The hub of a spraying drone is a box with eight arm forks round its rim. This part closes the top and ties the forks together. Datum: hub centre on the fork tops; x right, y to the rear; mm.

- Forks: every 45° from +x. Each has four M4 threads, at radius 194 and 216, 16 either side of its axis. Beyond radius 222 the forks stand 9 higher.
- Load: up to 1.5 kN in or out per fork, in the plane.
- M3 screws: electronics cover (±35, ±85), into four posts that stand on the hub's floor and carry this part; battery rails (±121 and ±169, ±64); GPS mast (±8, -142 and -158).
- Two power sockets, 34 x 16, at (±60, 150), with M3 screws 23 either side in x.
- One 12 mm cable grommet at (0, -122).
- Six cables rise under the cover at y = 55, from x = -16 to 16.
- Rain must stay out. Every gram costs flight time.
- 100 a year.

The part is a flat tie with many holes, so it is laser-cut from 6061-T6 sheet and black anodised. No forming or tooling is needed.

The load settles the sheet. At 1.5 kN per fork, each of four M4 screws bears on 4 x 2 mm, which is 47 MPa. Even 1 mm would bear that, but it would buckle. With all eight forks pushing in, the sheet carries 12 000 / (2π x 194) = 9.8 N/mm round the inner screws. A plain 2 mm disc of that radius, with a bending stiffness of 51 600 N mm and a clamped rim, buckles at 14.7 x 51 600 / 194² = 20 N/mm, and a 1.5 mm disc at 8.5 N/mm. The forks clamp only parts of the rim, and with a hinged rim the 2 mm disc would buckle at 4.2 x 51 600 / 194² = 5.8 N/mm. But the four posts hold its middle, so even a hinged disc must buckle in two halves, one up and one down, at 13.2 x 51 600 / 194² = 18 N/mm. The openings weaken the sheet, but take only 2% of its area. So 2 mm is enough, and the plate weighs about 0.8 kg. A 3 mm plate would add 0.4 kg.

The outline has eight tips, 44 mm wide, one on each fork. They end at radius 221.5, which leaves 0.5 mm to the raised part of the fork. The tips' corners have a 6 mm radius.

The socket openings are 35 x 17 mm, 0.5 mm clear all round, and need a gasket from below. The cables get a 60 x 20 mm slot, which lies inside the cover's four screws. Every other opening is a screw hole or is filled by the grommet, so none is left open to rain.

CAD program (CadQuery, mm):

```python
"""Upper plate. A screw head, gasket or grommet shuts each of its openings but the cable slot, which lies under the electronics cover."""

import math

import cadquery as cq

SKIN = 2
HUB_R, HUB_TIP = 221.5, 22  # reach and half width of the plates' eight tips
COVER_SCREWS = [(x, y) for x in (-35, 35) for y in (-85, 85)]
GROMMET_HOLE = 12
WINDOW_AT, WINDOW = (0, 54), (60, 20)  # leads to the flight controller
ARM_COUNT = 8
PIVOT_R = 228
FORK_SCREWS = [(x, y) for x in (-34, -12) for y in (-16, 16)]
PACK_X = 145
BED_X = 24
BED_SCREW_Y = 64
BEDS = [(h * PACK_X + s * BED_X, 0) for h in (1, -1) for s in (1, -1)]
BED_SCREWS = [(x, y) for x, _ in BEDS for y in (-BED_SCREW_Y, BED_SCREW_Y)]
MAST_Y = -150
MAST_SCREWS = [(x, y) for x in (-8, 8) for y in (-8, 8)]
GPS_LEAD_AT = (0, -122)
PACK_SOCKETS = [(60, 150), (-60, 150)]
PACK_SOCKET_EAR = 23
QS10 = (34, 16, 26, 17, 10)
CLEAR = {3: 3.4, 4: 4.5, 5: 5.5}
ARMS = [2 * math.pi / ARM_COUNT * k for k in range(ARM_COUNT)]


def on_arms(points):
    return [
        (x * math.cos(a) - y * math.sin(a), x * math.sin(a) + y * math.cos(a))
        for a in ARMS
        for x, y in points
    ]


def hub_plate():
    return (
        cq.Workplane("XY")
        .polyline(on_arms([(HUB_R, -HUB_TIP), (HUB_R, HUB_TIP)]))
        .close()
        .extrude(SKIN)
        .edges("|Z")
        .fillet(6)
        .pushPoints(on_arms([(PIVOT_R + x, y) for x, y in FORK_SCREWS]))
        .circle(CLEAR[4] / 2)
        .cutBlind(SKIN)
        .pushPoints(COVER_SCREWS)
        .circle(CLEAR[3] / 2)
        .cutBlind(SKIN)
    )


def socket_openings():
    return (
        cq.Workplane("XY")
        .pushPoints(PACK_SOCKETS)
        .rect(QS10[0] + 1, QS10[1] + 1)
        .extrude(SKIN)
        .edges("|Z")
        .fillet(1)
        .pushPoints([(x + s * PACK_SOCKET_EAR, y) for x, y in PACK_SOCKETS for s in (-1, 1)])
        .circle(CLEAR[3] / 2)
        .extrude(SKIN)
    )


plate = (
    hub_plate()
    .cut(socket_openings())
    .pushPoints([WINDOW_AT])
    .slot2D(*WINDOW)
    .cutBlind(SKIN)
    .pushPoints(BED_SCREWS + [(x, MAST_Y + y) for x, y in MAST_SCREWS])
    .circle(CLEAR[3] / 2)
    .cutBlind(SKIN)
    .pushPoints([GPS_LEAD_AT])
    .circle(GROMMET_HOLE / 2)
    .cutBlind(SKIN)
)

result = plate
```
